This is the base of a 40 kg indoor robot. Measure in mm from the middle of the drive axle, x across and y rearward. Two axle blocks, 28 x 76, stand at x ±91, each on four M6 screws (12 x 32) and two 4 mm dowels at y ±25. Brakes, 72 in diameter, centred 10 above the base's top face, begin at x ±105, and 204 mm tyres at ±123. Frame posts, 20 square with M5 cores, stand at x ±98, y -88 and 304. The caster support takes four M6 (26 x 40) at y 263. Electronics stand on M4 standoffs, 128 x 100, centred on x ±134, y 172. More M4 screws hold the battery tray at x ±35, y -70, 30 and 185, its retainer at x ±22, y -37, and the wheel guards at x ±155, y 121. With +x to the robot's left, M4 screws also hold the motor driver (113 x 70) centred on x 134, y 172, three converters (76 apart along y) on x -95, -134 and -173, y 172, the inertial unit (35 apart along x) on x 84, y -58, and the minus terminal block (56 apart along y) on x -88, y 73. A counterweight hangs below on the caster support's four M6 screws and two more at x ±52, y 224; 4 mm dowels at x ±25, y 304 only place it. Air must leave downward on both sides of the caster support. Take 440 N midway between axle and casters. Twenty a year.

Stiffness and thread depth set the thickness. I take 6061-T6, 8 mm thick: 440 N in the middle of the 263 mm span gives 28.9 N m, or 13 MPa on a 216 mm width, and bends it about 0.3 mm. An M4 thread gets two diameters of depth, so the electronics need no nuts underneath.

The plate is 216 wide, which leaves 15 to each tyre, and 412 long to reach under the posts. Shallow notches at the axle clear the brakes by 1 mm. Behind the tyres, from y 108 to 229, wings reach out to x ±205 and carry the outer standoffs. Two rounded openings, 40 x 60 at x ±58, let the air out.

The outline is laser-cut. Dowel holes are then reamed for a press fit, because they set the two axles in line, and the post holes are countersunk from below.

The model, in CadQuery:

```python
"""Floor plate.

The origin lies under the middle of the drive axle, on the plate's underside, 18 below the axle. X runs to the robot's left, Y rearward and Z up.
"""

import cadquery as cq

SIDES = (1, -1)  # left, right
CLEAR = {2.5: 2.9, 3: 3.4, 4: 4.5, 5: 5.5, 6: 6.6}
SUNK_D = {3: 6.72, 4: 8.96, 5: 11.2}  # ISO 10642 heads
FRONT_Y = -110
REAR_Y = 326
MID_Y = (FRONT_Y + REAR_Y) / 2
FLOOR_T = 8
FLOOR_W = 216
WING_X, WING_Y = 205, (108, 229)
AIR_OUTLET, AIR_OUTLET_AT, AIR_OUTLET_R = (40, 60), (58, 267), 10  # one on each side
PROFILE = 20
POST_X, POST_SPAN = (FLOOR_W - PROFILE) / 2, 392
POST_Y = (MID_Y - POST_SPAN / 2, MID_Y + POST_SPAN / 2)
POSTS = [(s * POST_X, y) for y in POST_Y for s in SIDES]
ARCH_FOOT_AT = (155, 121)
TRACK = 314
RIM_HALF = 28
COVER_T = 4
BRAKE_D = 72
BRAKE_L = 19
BRAKE_GAP = 1
BRAKE_ROOM = 1.5
BLOCK_W = 28
COVER_FACE = -RIM_HALF - COVER_T
BRAKE_FACE = COVER_FACE - BRAKE_GAP
FLATS_Z = BRAKE_FACE - BRAKE_L
BLOCK_X = TRACK / 2 + FLATS_Z - BLOCK_W / 2
BLOCK_SCREWS = [(i * 6, k * 16) for i in (-1, 1) for k in (-1, 1)]
DOWEL_D = 4
DOWEL_Y = 25
DOWEL_PRESS = DOWEL_D - 0.02
CASTER_Y = 263
CLAMP_PITCH = (26, 40)
SPRING_SCREWS = [(i * CLAMP_PITCH[0] / 2, CASTER_Y + k * CLAMP_PITCH[1] / 2) for i in (-1, 1) for k in (-1, 1)]
WEIGHT_SCREWS = [(s * 52, 224) for s in SIDES]
WEIGHT_DOWELS = [(s * 25, POST_Y[1]) for s in SIDES]
TRAY_SCREWS = [(s * 35, y) for s in SIDES for y in (-70, 30, 185)]
RETAINER_SCREWS = [(s * 22, -37) for s in SIDES]
BAY_X, BAY_Y = 134, 172  # the middle of each side bay
STANDOFF_PITCH = (128, 100)
STANDOFFS = [(s * BAY_X + i * STANDOFF_PITCH[0] / 2, BAY_Y + k * STANDOFF_PITCH[1] / 2) for s in SIDES for i in (-1, 1) for k in (-1, 1)]
DRIVER_HOLES = (113, 70)
DRIVER_SCREWS = [(BAY_X + i * DRIVER_HOLES[0] / 2, BAY_Y + k * DRIVER_HOLES[1] / 2) for i in (-1, 1) for k in (-1, 1)]
CONVERTER_HOLES = 76
CONVERTER_X = [-BAY_X + k * 39 for k in (-1, 0, 1)]
CONVERTER_SCREWS = [(x, BAY_Y + k * CONVERTER_HOLES / 2) for x in CONVERTER_X for k in (-1, 1)]
IMU_AT = (84, -58)
IMU_HOLES = 35
IMU_SCREWS = [(IMU_AT[0] + i * IMU_HOLES / 2, IMU_AT[1]) for i in (-1, 1)]
MINUS_HOLES = 56
MINUS_AT = (-88, 73)
MINUS_SCREWS = [(MINUS_AT[0], MINUS_AT[1] + k * MINUS_HOLES / 2) for k in (-1, 1)]
FLOOR_CLEAR = [(s * BLOCK_X + x, y) for s in SIDES for x, y in BLOCK_SCREWS]
ARCH_FEET = [(s * ARCH_FOOT_AT[0], ARCH_FOOT_AT[1]) for s in SIDES]
FLOOR_DOWELS = [(s * BLOCK_X, k * DOWEL_Y) for s in SIDES for k in (-1, 1)]
FLOOR_TAPS = TRAY_SCREWS + RETAINER_SCREWS + STANDOFFS + DRIVER_SCREWS + CONVERTER_SCREWS + IMU_SCREWS + MINUS_SCREWS + ARCH_FEET


def mirrored(half):
    """Corners that are symmetric about u = 0, from those of the half at +u."""
    return half + [(-c[0], *c[1:]) for c in half[::-1]]


half, front, rear = FLOOR_W / 2, POST_Y[0] - PROFILE / 2, POST_Y[1] + PROFILE / 2
notch_x, notch_y = BLOCK_X + BLOCK_W / 2 - BRAKE_GAP, BRAKE_D / 2 + 2 * BRAKE_ROOM  # clears the brake
side = [(half, front, 2), (half, -notch_y, 1), (notch_x, -notch_y, 2), (notch_x, notch_y, 2), (half, notch_y, 1),
        (half, WING_Y[0], 8), (WING_X, WING_Y[0], 5), (WING_X, WING_Y[1], 5), (half, WING_Y[1], 8), (half, rear, 2)]
corners = mirrored(side)

plate = cq.Workplane("XY").polyline([(u, v) for u, v, _ in corners]).close().extrude(FLOOR_T)
for radius in (1, 2, 5, 8):
    middles = [cq.Vector(u, v, FLOOR_T / 2) for u, v, r in corners if r == radius]
    plate = (
        plate.edges("|Z")
        .filter(lambda e: any((e.Center() - m).Length < 0.1 for m in middles))
        .fillet(radius)
    )

air_outlets = (
    cq.Workplane("XY")
    .pushPoints([(s * AIR_OUTLET_AT[0], AIR_OUTLET_AT[1]) for s in SIDES])
    .rect(*AIR_OUTLET)
    .extrude(FLOOR_T)
    .edges("|Z")
    .fillet(AIR_OUTLET_R)
)
plate = plate.cut(air_outlets)

for d, spots in ((CLEAR[6], FLOOR_CLEAR + SPRING_SCREWS + WEIGHT_SCREWS), (DOWEL_PRESS, FLOOR_DOWELS + WEIGHT_DOWELS), (4, FLOOR_TAPS)):
    plate = plate.faces(">Z").workplane(origin=(0, 0, 0)).pushPoints(spots).hole(d)

# the post screws are sunk into the underside, where the workplane's y runs forward
underside = cq.Workplane(cq.Plane(origin=(0, 0, 0), xDir=(1, 0, 0), normal=(0, 0, -1)))
plate = (
    plate.copyWorkplane(underside)
    .pushPoints([(x, -y) for x, y in POSTS])
    .cskHole(CLEAR[5], SUNK_D[5], 90)
)

result = plate
```
